We need the inner half of a toy dinosaur's lower right leg and foot, up to z 60.5. Axes: x outward from the toy's centre plane, y rearward, z up from the floor. It closes against an outer shell along a seam at x 32 in the foot, curving to about x 40 higher up. That shell has 5.4 mm screw bosses ending at (35.5, -8.5, 39.7), (39, -13, 9.5) and (35, -1, 9.5). Three 2 mm axles end at x 24, at y -43, z 6, y 12, z 6 and y -31.3, z 12.2. The first two carry rollers 10 mm wide, centred on x 32, and the third a pawl as wide. A toe cap closes the foot's front face at y -38.5, and hooks behind the front wall with a catch at x 21.1 to 22.4, z 9.4 to 12.6. A 1.8 mm sole plate, x 24 to 40 and y -33 to 20.5, lies in the foot's floor with its underside at z 1.8; a 1.3 mm tab on it reaches over the floor to x 21.5, from y -28 to 4. The leg slides 6 mm each way along y, under a belly whose clearance line runs through x 32, z 46, x 19, z 34 and x 11, z 30. The other foot passes beyond x 0. The upper screw will show and takes a plug. Volume is 100,000 a year.

The belly sets the shape: the inner face follows its clearance line, so the leg can slide under the body without touching. The foot keeps about 1.7 mm off the centre plane, which leaves some 3.3 mm between the feet.

It is an ABS injection moulding with 1.8 mm walls and a 1.6 mm floor in the foot, parted along the curved seam. The three screws enter here, through tubes that stand across to the outer shell. Each tube's tip takes a boss 1 mm deep, so the halves find each other before they are screwed. The visible upper screw gets a wider 7.4 mm hole for its plug.

The axles sit in blind 2.1 mm holes with small lead-ins and are trapped when the leg closes. Flat cheeks 5.25 mm from the foot's centre leave the rollers 0.25 mm on this side. A short arm ahead of the front wall carries the front axle.

CAD program (CadQuery, mm):

```python
"""Shin right.

It is drawn as the left one, with x outward as in the brief, and then mirrored: the finished part lies at negative x."""

import math
import cadquery as cq

WALL = 1.8
DRAFT = 0.7
CLEAR_D, BOSS_D = 2.9, 5.4
TUNNEL_D, TUNNEL_BORE, SPIGOT = 8.4, 5.6, 1  # the tube that takes a screw's head, and how deep the boss sits in its tip
PIN_SEAT = 2.1
LEAD_IN, FINE_LEAD_IN = 0.5, 0.3  # chamfers of spigots, pegs and slots; of small bores
LEG = ((-1.5, 12, 52, 32, -42, 27, -27, 2.6, 1.9), (3.5, 1.8, 60.5, 32, -48.5, 35, -28, 2.6, 1.8), (10, 1, 61.5, 32, -48, 34, -31, 2.6, 1.7),
       (16.5, 7, 57, 32, -40.5, 23, -30, 2.5, 1.8), (22, 14, 51, 32, -27, 12, -20, 2.3, 2), (30, 16, 49, 32, -23.5, 8, -14, 2.2, 2.1),
       (40, 19, 49, 39, -25, 9, -13.5, 2.2, 2.2), (52, 24.5, 49.5, 40, -26, 12, -12, 2.2, 2.2), (70, 26, 50.5, 38.5, -26, 15.5, -8.5, 2.2, 2.2),
       (90, 26, 51, 38, -26, 19, -4.5, 2.2, 2.2), (106, 26, 50, 38, -23, 18.5, -2, 2.2, 2.2), (116, 29, 47, 38, -15, 12, -0.5, 2.1, 2.1),
       (120, 32.5, 43, 37.5, -8, 7, 0, 2, 2), (120, 35, 37, 36, -1.2, 1.2, 0, 2, 2))
FOOT_X, SOLE_Z, TOE_Y, HIP_X, SHIN_TOP = 32, 1.8, -38.5, 37.8, 60.5  # the rollers hold soles and toes SOLE_Z off the floor
LEG_SEAM = ((FOOT_X, -20, 0), (FOOT_X, 32.5, 1), (40.8, 42, 12), (39.6, SHIN_TOP, 0))  # (x, z, radius)
SCOOP = ((HIP_X, 63), (36, 53.5), (32, 46.3), (26.5, 40.3), (19, 34), (11, 30), (-2, 26))
SHIN_SCREW, SHIN_PLUG_D, SHIN_PLUG_X = (-8.5, 39.7), 7.4, 31
LEG_SCREWS = ((35.5, *SHIN_SCREW), (39, -13, 9.5), (35, -1, 9.5))
ROLLER_D, ROLLER_W, ROLLER_Y, AXLE_L = 12, 10, (-43, 12), 16
PAWL_AT = (-31.3, 12.2)
SOLE_HALF, SOLE_Y = 8, (-33, 20.5)
CATCH_X = 10.9
CATCH_Z = (9.4, 12.6)


def blend(rows, u):
    """The row at u on the smooth curve (a cubic B-spline) that the rows steer."""
    ends = [[2 * a - b for a, b in zip(*pair)] for pair in (rows[:2], rows[:-3:-1])]
    k = min(max(int(u), 0), len(rows) - 2)
    rows = [ends[0], *rows, ends[1]]
    t = u - k
    shares = ((1 - t) ** 3, 3 * t ** 3 - 6 * t * t + 4, -3 * t ** 3 + 3 * t * t + 3 * t + 1, t ** 3)
    return [sum(s * v for s, v in zip(shares, column)) / 6 for column in zip(*rows[k:k + 4])]


def spot(row, angle):
    """The point of a row's outline at that angle."""
    z, x0, x1, xm, y0, y1, ym, before, behind = row
    c, s = math.cos(angle), math.sin(angle)
    n = before if s < 0 else behind
    r = (abs(c) ** n + abs(s) ** n) ** (-1 / n)
    return xm + (xm - x0 if c < 0 else x1 - xm) * c * r, ym + (ym - y0 if s < 0 else y1 - ym) * s * r, z


def spread(marks, steps, count):
    """count + 1 values from the first mark to the last, at even shares of the steps between the marks."""
    run = [0]
    for step in steps:
        run.append(run[-1] + step)
    values, i = [], 0
    for k in range(count + 1):
        s = run[-1] * k / count
        while i < len(steps) - 1 and run[i + 1] <= s:
            i += 1
        values.append(marks[i] + (marks[i + 1] - marks[i]) * (s - run[i]) / steps[i])
    return values


def net(rows):
    """Rings of (point, outward normal) over a skin, closer together where it bends."""
    marks = [k / 10 for k in range(10 * len(rows) - 9)]
    lines = [[cq.Vector(spot(blend(rows, u), q * math.pi / 2)) for u in marks] for q in range(4)]
    moves = [[b - a for a, b in zip(line, line[1:])] for line in lines]
    steps = [sum(m[k].Length + 0.15 * math.degrees(m[k].getAngle(m[max(k - 1, 0)])) for m in moves) for k in range(len(marks) - 1)]
    turns, rings = [math.radians(k) for k in range(361)], []
    for u in spread(marks, steps, 3 * len(rows)):
        row, below, above = (blend(rows, u + d) for d in (0, -0.01, 0.01))
        fine = [spot(row, a) for a in turns]
        angles = spread(turns, [math.dist(a, b) ** 0.5 for a, b in zip(fine, fine[1:])], 36)[:-1]
        along = [cq.Vector(spot(row, a + 0.01)) - cq.Vector(spot(row, a - 0.01)) for a in angles]
        upward = [cq.Vector(spot(above, a)) - cq.Vector(spot(below, a)) for a in angles]
        rings.append([(cq.Vector(spot(row, a)), p.cross(q).normalized()) for a, p, q in zip(angles, along, upward)])
    return rings


LEG_NET = net(LEG)


def leg_skin(out=0.0):
    """The solid lofted through the leg's rows, or one that stands out from it (in, if negative) all round."""
    rings = [[p + n * out for p, n in ring] for ring in LEG_NET]
    for k in (0, -1):
        level = sum(p.z for p in rings[k]) / len(rings[k])
        rings[k] = [cq.Vector(p.x, p.y, level) for p in rings[k]]
    wires = [cq.Wire.assembleEdges([cq.Edge.makeSpline(ring, periodic=True, parameters=list(range(len(ring) + 1)))]) for ring in rings]
    return cq.Workplane(obj=cq.Solid.makeLoft(wires))


def peg(x, at, way, d, length, draft=DRAFT):
    """A round post or hole along x (way is 1 or -1), d across at its start, that widens on its way by the draft."""
    start, along = cq.Vector(x, *at), cq.Vector(way, 0, 0)
    if not draft:
        return cq.Solid.makeCylinder(d / 2, length, start, along)
    return cq.Solid.makeCone(d / 2, d / 2 + length * math.tan(math.radians(draft)), length, start, along)


def lead_in(x, at, way, d, size=FINE_LEAD_IN):
    """The chamfer at the mouth of a bore that runs along way."""
    return peg(x + way * (size + 0.2), at, -way, d - 0.4, size + 0.2, 45)


def grown(corners, by):
    """A polygon's corners with each side moved outward."""
    points = [cq.Vector(*c) for c in corners]
    turn = math.copysign(1, sum(a.cross(b).z for a, b in zip(points, points[1:] + points[:1])))
    normals = [(b - a).normalized().cross(cq.Vector(0, 0, 1)) * turn for a, b in zip(points, points[1:] + points[:1])]
    moved = [p + (m + n) * (by / (1 + m.dot(n))) for p, m, n in zip(points, normals[-1:] + normals, normals)]
    return [(p.x, p.y) for p in moved]


def rect(u0, u1, v0, v1):
    return [(u0, v0), (u1, v0), (u1, v1), (u0, v1)]


def across(x0, x1, corners, draft=DRAFT):
    """A prism from x0 to x1 with corners (y, z), that widens on its way by the draft."""
    wide = grown(corners, abs(x1 - x0) * math.tan(math.radians(draft)))
    ends = [cq.Wire.makePolygon([cq.Vector(x, *c) for c in section], close=True) for x, section in ((x0, corners), (x1, wide))]
    return cq.Solid.makeLoft(ends, True)


def scoop(inset=0.0):
    """The room that the leg leaves for the belly."""
    curve = cq.Edge.makeSpline([cq.Vector(*p) for p in SCOOP])
    points = []
    for k in range(9):
        p, t = curve.positionAt(k / 8), curve.tangentAt(k / 8)
        points.append((p.x - t.y * inset, p.y + t.x * inset))
    return (
        cq.Workplane("XZ", origin=(0, 60, 0))
        .spline(points)
        .lineTo(-10, points[-1][1])
        .lineTo(-10, 130)
        .lineTo(points[0][0], 130)
        .close()
        .extrude(120)
    )


def beyond_seam(far=80):
    """All that lies past the seam, seen from the inner shell."""
    rest = [(-far, SHIN_TOP), (-far, 140), (far, 140), (far, -20)]
    body = (
        cq.Workplane("XZ", origin=(0, far, 0))
        .polyline([(x, z) for x, z, _ in LEG_SEAM] + rest)
        .close()
        .extrude(2 * far)
    )
    for x, z, radius in LEG_SEAM:
        if radius:
            body = body.edges("|Y").edges(cq.selectors.NearestToPointSelector((x, 0, z))).fillet(radius)
    return body


def sole_cut(floor=0.0, front=0.0):
    corners = [(-60, -10), (60, -10), (60, SOLE_Z + floor), (TOE_Y + front, SOLE_Z + floor), (TOE_Y + front, 30), (-60, 30)]
    return across(FOOT_X + 1, FOOT_X - 35, corners, 0.5)


AXLES = ((ROLLER_Y[0], ROLLER_D / 2), (ROLLER_Y[1], ROLLER_D / 2), PAWL_AT)
CHEEK = FOOT_X - (ROLLER_W / 2 + 0.25)

# The room inside the shell
inner = leg_skin(-WALL).cut(sole_cut(1.6, WALL)).cut(scoop(WALL)).union(beyond_seam())
for x, *at in LEG_SCREWS:
    inner = inner.cut(peg(x + SPIGOT, at, -1, TUNNEL_D, 55))
for at in AXLES[1:]:
    inner = inner.cut(peg(CHEEK, at, -1, 4, 30, 0.5))
inner = inner.cut(across(FOOT_X - SOLE_HALF, FOOT_X - 35, rect(ROLLER_Y[1] - 1.2, ROLLER_Y[1] + 1.2, SOLE_Z + 1, ROLLER_D / 2), 0.5))  # stands the heel's boss on the floor
for y in (-24, -1.6):
    inner = inner.cut(across(FOOT_X - 6, FOOT_X - 35, rect(y, y + 1.2, SOLE_Z + 3.25, 8), 0.5))  # hold the sole down
inner = inner.cut(peg(SHIN_PLUG_X + 1.2, SHIN_SCREW, -1, SHIN_PLUG_D + 2.8, 20))

# The left leg's inner shell
left = leg_skin().cut(sole_cut()).cut(scoop()).cut(inner)

# For the sole, for roller and pawl, and for the toe cap's catches
sole = (
    cq.Workplane("XY", origin=(FOOT_X, sum(SOLE_Y) / 2, -1))
    .rect(2 * (SOLE_HALF + 0.15), SOLE_Y[1] - SOLE_Y[0] + 2 * 0.15)
    .extrude(SOLE_Z + 1.9 + 1)
    .edges("|Z")
    .fillet(2 + 0.15)
)
face = (TOE_Y - 1, TOE_Y + WALL + 0.4)
left = (
    left.cut(sole)
    .cut(across(CHEEK, FOOT_X + 1, rect(*face, -1, 14.2)))
    .cut(across(FOOT_X - (CATCH_X + 0.1), FOOT_X + 1, rect(*face, CATCH_Z[0] - 0.15, CATCH_Z[1] + 0.15)))
)

# carries the front axle inside the toe cap
outrigger = (
    cq.Sketch()
    .polygon([*rect(-TOE_Y - 1.5, -ROLLER_Y[0] + 2.8, SOLE_Z + 1.9, 9), (-TOE_Y - 1.5, SOLE_Z + 1.9)])
    .vertices(">X")
    .fillet(2.5)
)
left = left.union(
    cq.Workplane(cq.Plane(origin=(CHEEK, 0, 0), xDir=(0, -1, 0), normal=(-1, 0, 0)))
    .placeSketch(outrigger)
    .extrude(CHEEK - (FOOT_X - (AXLE_L / 2 + 1.2)), taper=0.6)
)

for at in AXLES:
    left = left.cut(peg(FOOT_X, at, -1, PIN_SEAT, AXLE_L / 2 + 0.2, 0)).cut(lead_in(CHEEK, at, -1, PIN_SEAT))

for x, *at in LEG_SCREWS:
    left = (
        left.cut(peg(x, at, 1, BOSS_D + 0.2, SPIGOT, 3))
        .cut(lead_in(x + SPIGOT, at, -1, BOSS_D + 0.2, LEAD_IN))
        .cut(peg(x, at, -1, CLEAR_D, WALL, 0))
        .cut(peg(x - WALL, at, -1, TUNNEL_BORE, 55))
    )
left = left.cut(peg(SHIN_PLUG_X, SHIN_SCREW, -1, SHIN_PLUG_D, 20))

result = left.mirror("YZ")
```
